- Holds the four supply leads of a small stepper motor and the four ends of its windings where they can be soldered and joined.
- Datum: the motor's axis; x runs toward the leads' side, y across.
- Two posts carry the board. Their 0.7 pegs, 0.8 high, stand at x = 11.36, y = ±4.71.
- Leads: 1 mm over the insulation, AWG 26, arriving under the board at y = ±3 and ±5.
- Winding wire: 0.24 mm, coming from the axis side.
- Room: between two walls 12.6 apart in y, whose rounded ribs leave 12.4 at x = 12, and from the bearing boss at x = 8.5 to the motor's side at x = 14.
- 1 A a phase, inside a class B motor.
- Annual quantity 2,000.

Eight joints and two pegs have to fit a space of 5.5 by 12.4 mm. I make the board 4.8 x 11.8, with 0.5 corners, from 0.8 mm FR4, which is as thick as the pegs are high. It stands the motor's heat and the soldering.

The joints go in two rows. The leads' holes are on the outer side at x = 12.8, in line with the leads at y = ±3 and ±5, so each lead only has to turn up into its hole. They are 0.7 for the AWG 26 strands. The windings' holes are at x = 10, nearest the coils, at y = ±1 and ±3, and 0.5 wide for the single wire.

The peg holes lie between the rows. They are 1.0 for 0.7 pegs, so the board drops on by hand with the leads already attached. But they also let it shift by 0.15. A board of 5 x 12.2 would have only 0.1 free on either side and at the outer end, and could stand 0.05 in the way there. At 4.8 x 11.8 it has 0.3 free, and keeps 0.15 when it has shifted.

Bare FR4 would join no lead to its winding. So the board carries copper, 35 µm thick, on the side away from the posts: a 1.2 pad round each lead's hole, a 1.0 pad round each winding's hole, and four tracks 0.5 wide, enough for 1 A. They join the holes in their order across, y = ±5 to ±3 and ±3 to ±1 with the same sign. Straight from hole to hole, the outer two would run into the peg holes, so all four lie 0.5 nearer y = 0. That leaves 0.25 between track and peg hole.

CAD program (FreeCAD, mm):

```python
"""Connector board. Origin: the motor's axis, with the leads' side toward -x. Drawn upside down: the top side lies on the two posts."""

import math
import FreeCAD as App
import Part
from FreeCAD import Vector

POLES = 8
HALF_POLE = math.radians(180 / POLES)
POST_R = 12.3
LEAD_YS = (-5, -3, 3, 5)
BOARD_T = 0.8
BOARD_W, BOARD_X0, BOARD_X1, BOARD_R = 11.8, -13.7, -8.9, 0.5  # leaves room for the play on the pegs
PAD_X, PAD_HOLE = -12.8, 0.7  # where the leads end
TAIL_X, TAIL_HOLE, TAIL_YS = -10, 0.5, (-3, -1, 1, 3)  # where the windings end
COPPER_T, LEAD_PAD, TAIL_PAD = 0.035, 1.2, 1
TRACK_W, TRACK_IN = 0.5, 0.5  # the tracks lie this much nearer y = 0 than the holes they join, to clear the peg holes
PEG_HOLE = 1
PEGS = [(-POST_R * math.cos(HALF_POLE), side * POST_R * math.sin(HALF_POLE)) for side in (1, -1)]


def slot(length, width, height):
    """A slot along x, centred on the origin, with its length between the centres of its ends."""
    x, r = length / 2, width / 2
    outline = Part.Wire([
        Part.LineSegment(Vector(-x, -r, 0), Vector(x, -r, 0)).toShape(),
        Part.Arc(Vector(x, -r, 0), Vector(x + r, 0, 0), Vector(x, r, 0)).toShape(),
        Part.LineSegment(Vector(x, r, 0), Vector(-x, r, 0)).toShape(),
        Part.Arc(Vector(-x, r, 0), Vector(-x - r, 0, 0), Vector(-x, -r, 0)).toShape(),
    ])
    return Part.Face(outline).extrude(Vector(0, 0, height))


board = Part.makeBox(BOARD_X1 - BOARD_X0, BOARD_W, BOARD_T, Vector(BOARD_X0, -BOARD_W / 2, 0))
board = board.makeFillet(BOARD_R, [e for e in board.Edges if e.BoundBox.ZLength > BOARD_T / 2])

# the copper, on the side away from the posts
copper = [Part.makeCylinder(LEAD_PAD / 2, COPPER_T, Vector(PAD_X, y, -COPPER_T)) for y in LEAD_YS]
copper += [Part.makeCylinder(TAIL_PAD / 2, COPPER_T, Vector(TAIL_X, y, -COPPER_T)) for y in TAIL_YS]
for y, tail_y in zip(LEAD_YS, TAIL_YS):
    track = slot(math.dist((PAD_X, y), (TAIL_X, tail_y)), TRACK_W, COPPER_T)
    track.Placement = App.Placement(
        Vector((PAD_X + TAIL_X) / 2, (y + tail_y) / 2 - math.copysign(TRACK_IN, y), -COPPER_T),
        App.Rotation(Vector(0, 0, 1), math.degrees(math.atan2(tail_y - y, TAIL_X - PAD_X))),
    )
    copper.append(track)
board = board.multiFuse(copper).removeSplitter()

holes = []
for places, d in (([(PAD_X, y) for y in LEAD_YS], PAD_HOLE), ([(TAIL_X, y) for y in TAIL_YS], TAIL_HOLE), (PEGS, PEG_HOLE)):
    for x, y in places:
        holes.append(Part.makeCylinder(d / 2, BOARD_T + 2, Vector(x, y, -1)))
board = board.cut(holes)

result = board
Part.show(result)
```
